This part crowns a robot's tower and carries a sensor cage. Datum: the tower's front face, at the middle and at the part's underside.
- Tower: 320 wide, 172 deep, corners R8. The part continues it, and the cage stands 39 mm up.
- Mast: four M5 screws from below at ±142 mm, 72 and 130 mm back.
- Cage: four feet, each 25 mm deep with one M6 thread, at ±146 mm, 13.5 and 158.5 mm back. Lamp and sensor leads come down at ±149 mm, 149.5 mm back.
- A bellows 250 mm wide ends inside, 3 to 19 mm back and 19 mm up. The front opening below is 240 mm wide with R8 corners.
- A soft safety edge, 190 wide, 25 deep and 20 high, sits flush above it in the front. Its lead leaves backwards, 26 mm up and 60 mm towards the robot's right.
- Load: a 200 N push, 253 mm above the cage's feet.
- 100 a year, visible, indoors.

Three jobs meet here: a stiff foot for the cage, a seat for the safety edge and a roof for the bellows. At 100 a year I mill it from 6061-T6 plate in three set-ups, which places all the holes without a casting pattern.

The inside is hollowed in two steps. The front stays at 19 mm height, where the bellows end. Behind the safety edge the hollow rises to leave a 6 mm roof. A 5 mm wall between them backs the edge, with a Ø4.5 hole for its lead.

The side walls stay 26 mm thick, because mast threads and cage screws both lie in them. The cage's screws come from below, so no head shows, and 8 mm of metal stays under each.

The push bends each foot with up to 50 × 253 = 12,650 N mm. Its one screw stands 11.5 mm from the foot's edge, so it sees 1.1 kN, about a tenth of what an M6 screw bears. Two Ø7 holes pass the cage's leads.

The model, in build123d:

```python
"""Tower cap. z = 0 is its underside, and the tower's front face lies at y = 8. The robot faces -y, so its right is at -x."""

import math
from build123d import *

def grid(us, vs):
    return [(u, v) for u in us for v in vs]


def both(size, about=0):
    return (about - size, about + size)


PITCH = {2.5: 0.45, 3: 0.5, 4: 0.7, 5: 0.8, 6: 1, 8: 1.25, 10: 1.5}
CLEAR = {2.5: 2.9, 3: 3.4, 4: 4.5, 5: 5.5, 6: 6.6, 8: 9, 10: 11}
SINK = {2.5: 5.2, 3: 6.2, 4: 7.8, 5: 9.5, 6: 11, 8: 14.5, 10: 17.5}
TOWER_HALF, TOWER_Y, TOWER_R, TOWER_TOP, CAP_Z = 160, (8, 180), 8, 1377, 1338
WINDOW_HALF = 120
WINDOW_Z = (465, 1357)
WINDOW_R = 8
CAP_ROOF = 6
CAP_EDGE_HALF, CAP_EDGE_DEPTH, CAP_EDGE_WALL, CAP_EDGE_LEAD = 95, 25, 5, (1364, -60)
LEAD_HOLE = 4.5
POST_W = 22
POST_D = 25
GROOVE = (7, 6)  # cable way in the hoops' inner faces
CUT = Mode.SUBTRACT
ALONG_Y = Plane(origin=(0, 0, 0), x_dir=(0, 0, 1), z_dir=(0, 1, 0))  # features drawn in (z, x) that run along y


def outline(*corners):
    """A sketch from corners (u, v) or (u, v, radius)."""
    points = [Vector(*c[:2]) for c in corners]
    ends = []
    for k, corner in enumerate(corners):
        here, radius = points[k], corner[2] if len(corner) > 2 else 0
        back, on = (points[k - 1] - here).normalized(), (points[(k + 1) % len(points)] - here).normalized()
        half = math.radians(back.get_angle(on)) / 2
        run = radius / math.tan(half)
        ends.append((here + back * run, radius and here + (back + on).normalized() * (radius / math.sin(half) - radius), here + on * run))
    with BuildSketch() as sketch:
        with BuildLine():
            for k, (start, middle, end) in enumerate(ends):
                if (start - ends[k - 1][2]).length > 1e-6:
                    Line(ends[k - 1][2], start)
                if (end - start).length > 1e-6:
                    ThreePointArc(start, middle, end)
        make_face()
    face = sketch.face()
    return face if face.normal_at().Z > 0 else -face


def panel(us, vs, radius=0):
    """A rectangle between limits, with round corners."""
    return outline((us[0], vs[0], radius), (us[1], vs[0], radius), (us[1], vs[1], radius), (us[0], vs[1], radius))


def prism(sketch, a, b, on=Plane.XY, mode=Mode.ADD):
    """Extrudes a sketch from a to b along the plane's normal."""
    return extrude(on.offset(a) * sketch, amount=b - a, dir=on.z_dir, mode=mode)


def block(xs, ys, zs, radius=0, mode=Mode.ADD):
    return prism(panel(xs, ys, radius), *zs, mode=mode)


def drum(diameter, a, b, spots=((0, 0),), on=Plane.XY, mode=Mode.ADD):
    """Cylinders from a to b along the plane's normal."""
    with Locations(*[on.location * Pos(u, v, (a + b) / 2) for u, v in spots]):
        Cylinder(diameter / 2, abs(b - a), mode=mode)


def bore(diameter, a, b, spots=((0, 0),), on=Plane.XY):
    drum(diameter, a, b, spots, on, CUT)


def tapped(size, mouth, end, spots=((0, 0),), on=Plane.XY):
    """Blind threads, drilled three pitches deeper."""
    bore(size, mouth, end, spots, on)
    bore(round(size - PITCH[size] + 0.01, 1), end, end + math.copysign(3 * PITCH[size], end - mouth), spots, on)


def counterbored(size, mouth, seat, end, spots=((0, 0),), on=Plane.XY):
    bore(SINK[size], mouth, seat, spots, on)
    bore(CLEAR[size], seat, end, spots, on)


def cap_screws():
    return grid(both(142), (80, 138))


def hoop_screws():
    return grid(both(TOWER_HALF - POST_W / 2 - 3), (TOWER_Y[0] + POST_D / 2 + 1, TOWER_Y[1] - POST_D / 2 - 1))


def tower_cap_hollows():
    """Each with the level of its roof. The front one stays under the safety edge's seat."""
    front, back = TOWER_Y
    return ((panel(both(134), (front + 2.5, back - 4), 8), WINDOW_Z[1] - CAP_Z),
            (panel(both(134), (front + CAP_EDGE_DEPTH + CAP_EDGE_WALL, back - 4), 8), TOWER_TOP - CAP_Z - CAP_ROOF))


def cap_edge_outline(play=0, over=0):
    half, front, back = CAP_EDGE_HALF - play, TOWER_Y[0] - over, TOWER_Y[0] + CAP_EDGE_DEPTH
    return outline((-half, front), (half, front), (half, back, 8), (-half, back, 8))


def tower_cap_window():
    return panel((-20, WINDOW_Z[1] - CAP_Z), both(WINDOW_HALF), WINDOW_R)


high, (front, back) = TOWER_TOP - CAP_Z, TOWER_Y
with BuildPart() as cap:
    block(both(TOWER_HALF), TOWER_Y, (0, high), TOWER_R)
    for hollow, roof in tower_cap_hollows():
        prism(hollow, 0, roof, mode=CUT)
    prism(cap_edge_outline(over=20), 0, high, mode=CUT)
    bore(LEAD_HOLE, front, front + CAP_EDGE_DEPTH + CAP_EDGE_WALL, [(CAP_EDGE_LEAD[0] - CAP_Z, CAP_EDGE_LEAD[1])], ALONG_Y)
    prism(tower_cap_window(), front, front + 4, ALONG_Y, CUT)
    tapped(5, 0, 11, cap_screws())
    counterbored(6, 0, high - 8, high, hoop_screws())
    bore(GROOVE[0], 0, high, grid(both(TOWER_HALF - POST_W / 2), [back - POST_D + GROOVE[1] / 2 - 0.5]))  # leads of the lidar and the lights

result = cap.part
```
